A standard servo is clamped by its ears in each joint of a camera robot; this piece lies on the ears' output side. Datum: middle of the servo body, x along it.

- Body 40.4 x 20 mm, passing through. Ear holes 4.4 mm on 49.5 x 10 mm, each slit open to the ear's end. A rib 1.6 mm wide and 6 mm long runs out along the middle of each ear. Four M3 screws with 5.7 mm heads clamp this piece and the ears to threaded supports behind them.
- The same piece must serve both joints. In one, a 3 mm plastic deck lies on it with 2.4 mm holes at x -16, 0 and 16, y ±13. The deck is open over the servo body, the ribs and the heads of the ear screws. Its screws can be reached only from the deck's side.
- In the other, a bracket swings round the output axis at x 10.1. At that end, stay within 21.5 mm of the axis.
- Blocked torque 0.85 N m.
- 40 a year, black.

Since nobody can hold a nut behind the deck, the threads must be in this piece. That rules out plastic and gives 1.5 mm 5052-H32 sheet, laser-cut and anodised. Six holes are tapped M2. A screw at 0.1 N m pulls about 250 N, roughly 35 MPa in shear on the thread.

The plate is 56 x 31 mm. With square corners it would reach 23.7 mm from the output axis and strike the bracket. Corner cuts of 7 mm, rounded 2 mm, bring that down to about 19.7 mm.

The window is 40.9 x 20.5 mm, with a 2.4 mm notch running out at each end for the ribs, so the sheet lies flat on the ears. Four 3.4 mm holes take the ear screws, and the sheet spreads their load across the slits. Four further 2.4 mm holes complete the two edge rows.

CAD program (FreeCAD, mm):

```python
"""Servo front plate. The origin is on the output axis, so the middle of the servo body is at x = -10.1; the face at z = 0 lies on the ears."""

import FreeCAD as App
import Part
from FreeCAD import Vector

ALU_T = 1.5
M2 = 2
M2_CLEAR, M3_CLEAR = 2.4, 3.4
SERVO_L, SERVO_W = 40.4, 20
SERVO_AX = 10.1
SERVO_HOLES = (49.5, 10)
SERVO_RIB = (6, 1.6, 1.8)  # length, width and height of the rib on each ear
RIB_PLAY = 0.4
SERVO_PLAY = 0.5
SERVO_MID = SERVO_AX - SERVO_L / 2
EAR_HOLES = [(SERVO_MID + i * SERVO_HOLES[0] / 2, j * SERVO_HOLES[1] / 2) for i in (-1, 1) for j in (-1, 1)]
MODULE_L, MODULE_W, MODULE_CORNER = 56, 31, 7
RAIL_Y, RAIL_PITCH = 13, 8
RAIL_HOLES = [(SERVO_MID + i * RAIL_PITCH, j * RAIL_Y) for j in (-1, 1) for i in range(-2, 3)]
DECK_BOLTS = RAIL_HOLES[0:5:2] + RAIL_HOLES[5::2]


def round_corners(solid, radius):
    return solid.makeFillet(radius, [e for e in solid.Edges if e.BoundBox.ZLength > ALU_T / 2])


def rounded_box(length, width, radius):
    box = Part.makeBox(length, width, ALU_T, Vector(SERVO_MID - length / 2, -width / 2, 0))
    return round_corners(box, radius)


def module_outline(tapped=()):
    x, y, c = MODULE_L / 2, MODULE_W / 2, MODULE_CORNER
    corners = [(x, y - c), (x - c, y), (c - x, y), (-x, y - c), (-x, c - y), (c - x, -y), (x - c, -y), (x, c - y)]
    points = [Vector(SERVO_MID + px, py, 0) for px, py in corners]
    outline = Part.Face(Part.makePolygon(points + points[:1])).extrude(Vector(0, 0, ALU_T))
    outline = round_corners(outline, 2)
    holes = []
    for hole in RAIL_HOLES:
        holes.append(Part.makeCylinder((M2 if hole in tapped else M2_CLEAR) / 2, ALU_T, Vector(*hole, 0)))
    for hole in EAR_HOLES:
        holes.append(Part.makeCylinder(M3_CLEAR / 2, ALU_T, Vector(*hole, 0)))
    return outline.cut(holes)


plate = module_outline(DECK_BOLTS)  # six holes are tapped M2 for the deck's screws

# window for a standard servo, 40.9 x 20.5, with notches for the ribs on its ears
plate = plate.cut(rounded_box(SERVO_L + SERVO_PLAY, SERVO_W + SERVO_PLAY, 1))
plate = plate.cut(rounded_box(SERVO_L + 2 * SERVO_RIB[0] + SERVO_PLAY, SERVO_RIB[1] + 2 * RIB_PLAY, 0.8))

result = plate.removeSplitter()
Part.show(result)
```
